This cup encloses a hand-turned switch for a transformer's taps (2.5 A, 220 V, 15 V between neighbours), with OFF and six settings 45 degrees apart, and must stop its rotor at both ends against 1.2 N m. Heights count from the inner floor: a lid closes the cup at 24 mm with two M3 screws on 60 mm centres, the rotor's disc of 22 mm radius runs from 19.8 mm up, its 8 mm wide arm reaches out 16.5 mm from 3 mm up, and two opposite spring-loaded sliders with 1.2 mm nose radius press outward between 14.5 and 19.8 mm, with 4 N at 21 mm radius and 8 N at 17 mm. Seven rivets with 6 mm heads and 3 mm shanks, one central and six at 12.5 mm radius, clamp 6 mm wide solder tags under 3 mm of floor and are soldered there; a steel floor lies 27 mm from the axis, and 3,000 are needed a year.

Soldering next to the plastic and small switching arcs call for a thermoset, so the cup is moulded in bakelite with 1 degree of draft.

Its wall doubles as the detent. Eight roots at 21 mm radius and crests at 17 mm, joined by curved flanks, give the sliders a seat every 45 degrees. Above the cam a recess of 22.3 mm radius clears the disc. The outside radius is 24.5 mm, which stays clear of the steel floor.

A wedge 11 mm high fills the gap between OFF and the last setting. Its flanks lie flat against the rotor's arm: 1.2 N m at about 10 mm is 120 N, or about 3 MPa on the 4.6 x 8 mm that touch.

The floor is 4 mm thick, with 1 mm pockets underneath that keep the tags from turning and leave 3 mm for the rivets to grip. Trenches 1.2 mm deep between the settings lengthen the surface path. Two ears, 5 mm thick, take the lid's screws.

The part in build123d (millimetres):

```python
"""Selector housing."""

from math import radians, sin, tan
from build123d import *

DOWN = (Align.CENTER, Align.CENTER, Align.MAX)
PHENOLIC_DRAFT = 1
M3_CLEAR = 3.4
TAPS = (220, 205, 190, 175, 160, 145)
STEP = 45
OFF_ANGLE = 225
TAP_ANGLES = [OFF_ANGLE - STEP * (k + 1) for k in range(len(TAPS))]
HOUSING_R, HOUSING_DEPTH, HOUSING_FLOOR, EAR_X, EAR_R, EAR_T = 24.5, 24, 4, 30, 5, 5
CREST_R, ROOT_R, FLANK_R, CREST_EDGE, CAM_H, STOP_H = 17, 21, 22, 0.5, 19.5, 11  # the curved flanks press at 30 degrees from root to crest
ROTOR_ARM = 8
DISC_R = 22
DISC_PLAY = 0.3
CONTACT_R = 12.5
TRENCH = (9, 1.5, 1.2)
RIVET_D = 3
TAG_T = 0.61
TAG_W = 6
TAG_OUT = 5.5
TAG_SUNK = 1


def contact_places():
    """The six tap contacts, then the common one."""
    return [Rot(0, 0, a) * Pos(CONTACT_R, 0) for a in TAP_ANGLES] + [Rot(0, 0, -90)]


def detent_cam():
    with BuildSketch() as cam:
        with BuildLine():
            corners = [Vector(CREST_R if k % 2 else ROOT_R, 0).rotate(Axis.Z, k * STEP / 2) for k in range(720 // STEP + 1)]
            for ends in zip(corners, corners[1:]):
                RadiusArc(*ends, -FLANK_R)
        make_face()
        fillet(cam.vertices().sort_by_distance((0, 0, 0))[:360 // STEP], CREST_EDGE)
    return cam.sketch


with BuildPart() as housing:
    with BuildSketch(Plane.XY.offset(HOUSING_DEPTH)):
        Circle(HOUSING_R)
    extrude(amount=-HOUSING_DEPTH - HOUSING_FLOOR, taper=PHENOLIC_DRAFT)
    with BuildSketch(Plane.XY.offset(HOUSING_DEPTH)):
        SlotCenterToCenter(2 * EAR_X, 2 * EAR_R)
    extrude(amount=-EAR_T, taper=PHENOLIC_DRAFT)
    with BuildSketch(Plane.XY.offset(HOUSING_DEPTH)):
        Circle(DISC_R + DISC_PLAY)
    extrude(amount=CAM_H - HOUSING_DEPTH, taper=PHENOLIC_DRAFT, mode=Mode.SUBTRACT)
    extrude(Pos(0, 0, CAM_H) * detent_cam(), -CAM_H, taper=PHENOLIC_DRAFT, mode=Mode.SUBTRACT)
    with BuildSketch():  # the stop that the rotor's arm meets at both ends
        apex = (ROTOR_ARM / 2 - CAM_H * tan(radians(PHENOLIC_DRAFT))) / sin(radians(STEP))
        Polygon((-3, -apex - 3), (-8.5, -apex - 8.5), (-6, -ROOT_R - 1), (6, -ROOT_R - 1), (8.5, -apex - 8.5), (3, -apex - 3), align=None)
    extrude(amount=STOP_H, taper=PHENOLIC_DRAFT)
    with Locations(*contact_places()):
        Hole(RIVET_D / 2 + 0.05, HOUSING_FLOOR)
        with Locations(((TAG_OUT + TAG_T / 2 - TAG_W / 2) / 2, 0, -HOUSING_FLOOR)):  # keeps the tag from turning
            Box(TAG_OUT + TAG_T + TAG_W / 2, TAG_W + 0.3, 2 * TAG_SUNK, mode=Mode.SUBTRACT)
    with PolarLocations(CONTACT_R - 1, len(TAPS), TAP_ANGLES[-1] + STEP / 2, STEP * len(TAPS)):  # lengthen the creepage between settings
        Box(*TRENCH, align=DOWN, mode=Mode.SUBTRACT)
    with GridLocations(2 * EAR_X, 0, 2, 1):
        Hole(M3_CLEAR / 2)

result = housing.part
```
